- Carries a diamond that swings about a spindle's axis and cuts arcs into a grinding wheel above it.
- Datum: the apex and front end of the 90 degree V that holds the arm. The V is 40 mm long, and its root is relieved 1.5 mm deep.
- A clamp screw presses down 17 mm behind the front end with 2 kN. Its tip works from 8 to 39 mm above the apex.
- The spindle's axis is 9 mm above the apex, and the V can be moved 12.5 mm up or down. The chuck lies 81 mm below the axis.
- Diamond: 10 mm shank, 30 to 100 mm long, square to the axis and reversible. Its tip must reach 48 mm below the axis and, turned over, 100 mm above.
- Wheel: up to 200 mm across; it may not touch the V-block.
- 30 N at the diamond.
- Wet grit; handled often. 300 a year.

The wheel sets the reach. With a radius of 100 mm it can't touch the V-block if the diamond stands 110 mm in front. The chuck and the lowest tip set the drop. With the V fully down, the arm's deck lies 51.5 mm below the axis, so a tip at 48 mm still stands out by 3.5 mm; its sole swings at 72.6 mm, clear of the chuck. The diamond's shank must clear it too: one of 30 mm then ends 78 mm below the axis, but one of 60 mm would end at 108 mm, in the chuck. The lowest tip needs the short shank.

The arm is C45 plate, 25 mm wide, plasma-cut and milled. A hollow sweep of 75 mm radius keeps its back clear of the wheel. Near the diamond it is 20 mm deep. Taken as uniform, it bends 0.004 mm under 30 N.

The shank is a wedge that fits the V's flanks, flat 3 mm above the apex to miss the root. It is induction hardened and ground there. If the flanks ran square into the shoulder, grinding would leave a fillet there that rides on the V's front edge, so a groove 2 mm wide and 0.5 mm deep relieves them at the shoulder. The flanks thus bear from 2 mm behind the V's front end, and the clamp resists tipping with 2 kN x 15 mm = 30 N m, against 30 N x 112 mm = 3.4 N m.

The diamond slides in a reamed 10 mm hole, open at both ends for reversing, and an M6 screw from the nose holds it.

The long edges down both sides, where a hand holds the arm, could cut if they were left sharp, so they are chamfered 0.5 mm. The edges of the shoulder and the flanks, which lie against the V-block, are only deburred.

The part in build123d (millimetres):

```python
"""Dresser arm."""

from math import radians, sqrt, tan
from build123d import *

M6 = 6
EDGE = 0.5
ARM_L, ARM_W, ARM_TOP, ARM_DECK, ARM_SOLE = 130, 25, 21, -30, -50
ARM_BROW, ARM_SWEEP, ARM_KNEE, ARM_RISE = 20, 75, 40, 36
SHANK_L, SHANK_KEEL = 36, 3
GROOVE_W, GROOVE_DEPTH = 2, 0.5  # the depth is square to the flank
ARM_HEEL = ARM_SOLE + ARM_KNEE * tan(radians(ARM_RISE))
DIAMOND_X = -110
DIAMOND_D = 10
SPOT_D = 18
SPOT_DEPTH = 1
SET_Z = (ARM_DECK + ARM_SOLE) / 2


def arm_outline():
    sweep_x = -ARM_BROW - sqrt(ARM_SWEEP**2 - (ARM_SWEEP - ARM_TOP + ARM_DECK) ** 2)
    with BuildSketch() as outline:
        with BuildLine():
            Polyline((sweep_x, ARM_DECK), (-ARM_L, ARM_DECK), (-ARM_L, ARM_SOLE), (-ARM_KNEE, ARM_SOLE), (0, ARM_HEEL),
                     (0, SHANK_KEEL), (SHANK_L, SHANK_KEEL), (SHANK_L, ARM_TOP), (-ARM_BROW, ARM_TOP))
            RadiusArc((-ARM_BROW, ARM_TOP), (sweep_x, ARM_DECK), ARM_SWEEP)
        make_face()
        corners = outline.vertices()
        chamfer(corners.group_by(Axis.X)[0] + corners.group_by(Axis.Y)[-1], EDGE)  # the cross edges at the nose and on top
    return outline.sketch


with BuildPart() as arm:
    extrude(Plane.XZ * arm_outline(), ARM_W / 2, both=True)
    # the side edges that a hand meets; those at the shoulder and under the shank stay square
    sides = arm.edges().group_by(Axis.Y)
    chamfer([edge for edge in sides[0] + sides[-1]
             if edge.center().X < -EDGE or edge.center().Z > SHANK_KEEL + EDGE], EDGE)
    with BuildSketch(Plane.YZ):  # the shank's flanks lie in the 90 degree V
        Rectangle(ARM_W, ARM_W)
        Polygon((0, 0), (ARM_W, ARM_W), (-ARM_W, ARM_W), align=None, mode=Mode.SUBTRACT)
    extrude(amount=SHANK_L, mode=Mode.SUBTRACT)
    with BuildSketch(Plane.YZ):  # the groove in the flanks, where the grinding wheel runs out at the shoulder
        Rectangle(ARM_W, 2 * ARM_W)
        with Locations((0, GROOVE_DEPTH * sqrt(2))):
            Polygon((0, 0), (ARM_W, ARM_W), (-ARM_W, ARM_W), align=None, mode=Mode.SUBTRACT)
    extrude(amount=GROOVE_W, mode=Mode.SUBTRACT)
    with Locations((DIAMOND_X, 0, ARM_DECK)):  # 10 H7, for a standard dresser shank
        CounterBoreHole(DIAMOND_D / 2, SPOT_D / 2, SPOT_DEPTH)
    with Locations(Pos(-ARM_L, 0, SET_Z) * Rot(0, -90, 0)):
        Hole(M6 / 2, ARM_L + DIAMOND_X)

result = arm.part
```
